Two blue lamps on a small upright board would show as two bright dots through a toy robot's curved window, so a piece between them must spread the light into one even band. The board also carries the infrared receiver, which the remote's signal reaches through the same window. From the board's front face, the window's inner surface lies 8.3 mm ahead at the middle and follows an oval 12.7 mm in half width and 16.3 mm deep, centred 8 mm behind that face; the board is 19.6 mm wide, and the slot for the piece is 3.7 mm high. It goes in from behind before the board is screwed on, carries no load, must not rattle, and is needed 200,000 times a year.

Milky PC scatters the light, and moulding gives the curve directly. The piece is a bow 1 mm thick that follows the window at a distance of 0.1 mm, so the window lights up across about 20 mm of its front and not just at two dots. The bow also scatters the remote's signal on its way to the receiver; how far the remote still reaches is to be tested.

Two legs 1.1 mm thick run back to the edges of the board and stop 0.05 mm short of it. Window and board thus hold the bow between them with 0.15 mm of play fore and aft, and it needs no screw, snap or glue. The legs leave 17.4 mm between them free for the lamps.

It is 3 mm high in the 3.7 mm slot, so it can lift by 0.7 mm; whether that rattles is to be tested. At that height it is drawn without draft. The gate is on the outer flank of a leg, away from the lit band.

The model, in build123d:

```python
"""Diffuser. A milky bow between the window (visor) and the lamp board.

The origin is the centre of the window's oval, 8 mm behind the board's front face. The robot looks along -y, its left is +x, and z = 0 is the bow's lower face.
"""

import math
from build123d import *

WALL = 1.2
PLAY = 0.1
HEAD_FULL = 2.55
VISOR_H = 3.4
VISOR_HALF = 13.9
VISOR_FRONT = 17.5
LAMP_Y = -8
LAMP_W = 19.6


def band(half, deep, end, inset):
    """Points along the window's outer oval, set in by inset, from y = end on the left round to the right."""
    half, deep = half - inset, deep - inset
    first = math.asin((-end / deep) ** (HEAD_FULL / 2))
    turns = [first + (math.pi - 2 * first) * k / 14 for k in range(15)]
    return [(half * math.copysign(abs(math.cos(t)) ** (2 / HEAD_FULL), math.cos(t)), -deep * math.sin(t) ** (2 / HEAD_FULL)) for t in turns]


outer, inner = band(VISOR_HALF, VISOR_FRONT, -12, WALL + PLAY), band(VISOR_HALF, VISOR_FRONT, -11.8, WALL + PLAY + 1)
with BuildPart() as diffuser:
    with BuildSketch():
        with BuildLine():
            Spline(*outer)
            Spline(*inner)
            for way in (1, -1):
                Polyline(*[(way * u, v) for u, v in (outer[0], (LAMP_W / 2, -9.6), (LAMP_W / 2, LAMP_Y - 0.05), (LAMP_W / 2 - 1.1, LAMP_Y - 0.05), inner[0])])
        make_face()
    extrude(amount=VISOR_H - 0.4)

result = diffuser.part
```
